This is the housing of a lamp under a robot's camera, a flameproof chamber for 9.5 bar; all lengths count back from its front face. A window bezel of 90 mm screws in from the front, with an O-ring spigot of 79.9 mm over the first 7.5 mm and an M78 × 1.5 thread from 10.5 to 22 mm, while a circuit board of 68 mm sits 25 mm back on posts from a 13 mm thick rear plug of 74.8 mm, which is welded in. The lamp hangs from a 22 mm neck, welded into its top 54 mm back, through which the leads enter behind the board; it works outdoors in rain, and 120 are needed a year.

The thread is the flame path, so it comes first. The bezel engages over 11.5 mm, or about seven full turns, more than the five turns and 8 mm that a flameproof thread needs. Pressure reaches past the thread to the O-ring, and so loads it with 0.95 × π/4 × 80² = 4.8 kN. I cut the body's thread 15 mm long and add a 5 mm relief for the tool.

In front of the thread is a plain 80 mm bore, 8 mm deep, for the O-ring. It is wider than the thread, so the ring goes in without crossing it.

The body is turned from 304 tube, 90 mm outside and 75 mm inside. This leaves 5 mm of wall at the O-ring and 7.5 mm where the neck is welded. The board passes through the thread with room to spare.

At a length of 91 mm, the rear plug begins 13 mm behind the neck's hole, which leaves the leads room to turn towards the board.

CAD program (CadQuery, mm):

```python
"""Short lamp body. z points forward and y up; the front face lies at z = 80."""

import cadquery as cq

LAMP_D = 90
LAMP_BORE = 75
LAMP_FRONT = 80
LAMP_NECK_AT = 26
LAMP_NECK_D = 22
SHORT_LAMP_L = 91
LAMP_SEAL_D = 80
LAMP_SEAL_L = 8
LAMP_THREAD = 78
LAMP_SPIGOT_L = 22

LAMP_MOUTH, LAMP_RELIEF = LAMP_FRONT - LAMP_SEAL_L, LAMP_FRONT - LAMP_SPIGOT_L - 6
LAMP_BACK = LAMP_FRONT - SHORT_LAMP_L

tube = (
    cq.Workplane("XZ")
    .polyline([
        (LAMP_BORE / 2, LAMP_BACK),
        (LAMP_D / 2 - 1, LAMP_BACK),
        (LAMP_D / 2, LAMP_BACK + 1),
        (LAMP_D / 2, LAMP_FRONT),
        (LAMP_SEAL_D / 2 + 0.7, LAMP_FRONT),
        (LAMP_SEAL_D / 2, LAMP_FRONT - 0.7),
        (LAMP_SEAL_D / 2, LAMP_MOUTH),
        (LAMP_THREAD / 2, LAMP_MOUTH),
        (LAMP_THREAD / 2, LAMP_RELIEF),
        (LAMP_BORE / 2, LAMP_RELIEF),
    ])
    .close()
    .revolve(360, (0, 0, 0), (0, 1, 0))
)

# neck hole, through the upper wall only
neck = (
    cq.Workplane("XZ", origin=(0, 0, LAMP_NECK_AT))
    .circle(LAMP_NECK_D / 2)
    .extrude(-LAMP_D)
)

result = tube.cut(neck)
```
